It holds the stator and rear rotor bearing of a small robot joint, between reducer and housing. Thirty a year. z runs along the axis to the back.

- Reducer: Ø50 body enters from the front; its Ø70 flange ends at z = −36.
- Housing: bore Ø56.04 behind a face at z = −33. Eight M3 screws on radius 32, from 22.5°, clamp all three and pass 28 N m.
- Stator: Ø50, glued in, z = −12 to 2, windings to z = 6; air gap 0.6 mm.
- Bearing 15 × 24 × 5, ending at z = 14, clamped by a 2.5 mm plate in front with three M3 screws on radius 15.5, from 0°.
- Rotor: its Ø17.8 sleeve passes out through the end wall. Behind it turn a Ø23 collar, from z = 15.5, and the Ø34.4 brake star, from z = 17, so the plate's screw heads are sunk flush.
- Circuit board posts: M3 on radius 21.5 at 90°, 210°, 330°, seated at z = 15.
- Brake pin Ø3: radius 20, 150°.
- Motor plug, 10 × 5.8, passes at radius 19.5, −90°.

The air gap is only 0.6 mm, so the stator and the bearing have to share one axis. I turn both seats in one chucking from aluminium bar, which also carries the motor's heat out to the housing. The holes follow on the mill.

The pot is Ø56 outside and Ø50.05 inside, about 3 mm of wall. A 3 mm flange fills the space between reducer and housing, so the joint's 28 N m passes through the clamped faces, not the thin wall. The stator stops on a shoulder at z = 2.

The end wall is 5.9 mm thick, enough for the M3 threads. The bearing rests against a 1 mm lip at the back, and its seat is 4.9 mm deep for a 5 mm bearing. The plate therefore nips the ring before it touches the wall, and the rotor can't move either way. A 12 × 7 window passes the plug.

The model, in CadQuery:

```python
"""Small motor pot."""

import math
import cadquery as cq

STANDOFF_ANGLES = (90, 210, 330)
BRAKE_ANGLE = 150
BEARING_NIP, BEARING_PLATE_ANGLES = 0.1, (0, 120, 240)  # the outer ring stands proud of its seat by the nip

pot_r, pot_flange, end_wall, back = 28, 3, 9, 15
flange, seat, bolt_circle, bolts = 35, -36, 32, 8
body, stack_z, stack, stator_rim = 25, -12, 14, 1.6
window, window_circle = (12, 7, 1.5), 19.5
race, race_w = 12, 5
star, standoff_circle = 17.5, 21.5
m3_clear, m3_sink = 3.4, 2.24 * 3


def polar(r, angle):
    return (r * math.cos(math.radians(angle)), r * math.sin(math.radians(angle)))


bore, race_bore, rim_bore = body + 0.025, race - 0.005, body - stator_rim + 0.4
stack_end, inner = stack_z + stack, end_wall + BEARING_NIP
shoulder, wall = seat + pot_flange, back - end_wall

pot_section = [
    (bore, seat + 0.4), (bore + 0.4, seat),
    (flange - 0.3, seat), (flange, seat + 0.3),
    (flange, shoulder - 0.3), (flange - 0.3, shoulder),
    (pot_r, shoulder),
    (pot_r, back - 0.8), (pot_r - 0.8, back),
    (race - 2, back), (race - 2, end_wall + race_w),
    (race_bore, end_wall + race_w),
    (race_bore, inner + 0.4), (race_bore + 0.4, inner),
    (rim_bore, inner), (rim_bore, stack_end), (bore, stack_end),
]
pot = cq.Workplane("XZ").polyline(pot_section).close().revolve(360, (0, 0, 0), (0, 1, 0))

length, width, corner = window
opening = (
    cq.Workplane("XY", origin=(0, -window_circle, end_wall))
    .rect(length, width)
    .extrude(wall)
    .edges("|Z")
    .fillet(corner)
)
pot = pot.cut(opening)

# flange
pot = (
    pot.faces("<Z").workplane(origin=(0, 0, 0))
    .polarArray(bolt_circle, 180 / bolts, 360, bolts)
    .hole(m3_clear, pot_flange)
)

# back
pot = (
    pot.faces(">Z").workplane(origin=(0, 0, 0))
    .pushPoints([polar(standoff_circle, a) for a in STANDOFF_ANGLES])
    .hole(3, wall)
    .faces(">Z").workplane(origin=(0, 0, 0))
    .pushPoints([polar(star + 2.5, BRAKE_ANGLE)])
    .hole(3.1, wall)
)

# plate
pot = (
    pot.faces(">Z").workplane(origin=(0, 0, 0))
    .pushPoints([polar(race + 3.5, a) for a in BEARING_PLATE_ANGLES])
    .cskHole(m3_clear, m3_sink, 90, wall)
)

result = pot
```
